An elastic strap holds the battery under a racing drone. Each end of the strap comes up through a slot in the frame and forms a sewn loop on top. Your part goes through that loop and stops it from slipping back.

Take the slot's centre, on the frame's top face, as datum. The slot is 23.6 mm long, fore and aft, and 2.6 mm wide. The webbing is 20 mm wide and 1 mm thick, lies in the middle of the slot, and passes through it twice. The loop is 3.5 mm wide inside and stretches a little.

The part is pushed in from the front by hand. It must then stay in the loop by itself while the strap is slack during a battery change. In a hard turn the battery pulls down with 6 N, shared by two of these parts. They live outdoors. Six thousand are needed a year.

The pin has to bridge a 2.6 mm slot, so its middle is 3.5 mm thick and can't be drawn through, even without the webbing round it. The battery pulls with only 3 N a pin, and the stretched strap adds some. Glass-filled nylon carries that and is moulded in one shot, in a tool that parts through the pin's axis, so a round pin with steps needs no slides.

The loop lies on a neck 20.6 mm long, which gives the 20 mm webbing 0.3 mm at each side. In front of the neck the pin thickens to a 4.6 mm head, which stops it going too far. Behind it stands a 4.4 mm barb. The loop stretches over the barb as the pin goes in, and then holds it when the strap is slack.

Past the barb the tip tapers to 2.5 mm over some 6 mm, to find its way into the loop. The whole pin is 43 mm long, so both ends reach past the slot and lie over solid board.

The model, in CadQuery:

```python
"""Strap pin. The origin is the middle of its front end, and z runs aft along its axis; the slot's centre lies level with z = 25.
STRAP_SLOT (the slot's centre) and STRAP_PIN_Y (the pin's front end) are places on the drone, whose y runs aft."""

import cadquery as cq

STRAP_SLOT = (24.8, 7)
STRAP_W = 20
STRAP_PIN_D = 3.5
STRAP_PIN_Y = -18
STRAP_PIN_L = 43
STRAP_PIN_HEAD = 4.6
STRAP_PIN_BARB, STRAP_PIN_PLAY = 4.4, 0.3  # the loop stretches over a barb, and lies between that and the head


def turned(profile):
    """Revolves (radius, height) points about z."""
    return cq.Workplane("XZ").polyline(profile).close().revolve(360, (0, 0), (0, 1))


r, head, barb = STRAP_PIN_D / 2, STRAP_PIN_HEAD / 2, STRAP_PIN_BARB / 2
front, rear = (STRAP_SLOT[1] - STRAP_PIN_Y + side * (STRAP_W / 2 + STRAP_PIN_PLAY) for side in (-1, 1))

result = turned([(0, 0), (r - 0.5, 0), (head, 5), (head, front - 0.6), (r, front), (r, rear), (barb, rear + 0.2), (barb, rear + 1.5), (r - 0.5, STRAP_PIN_L), (0, STRAP_PIN_L)])
```
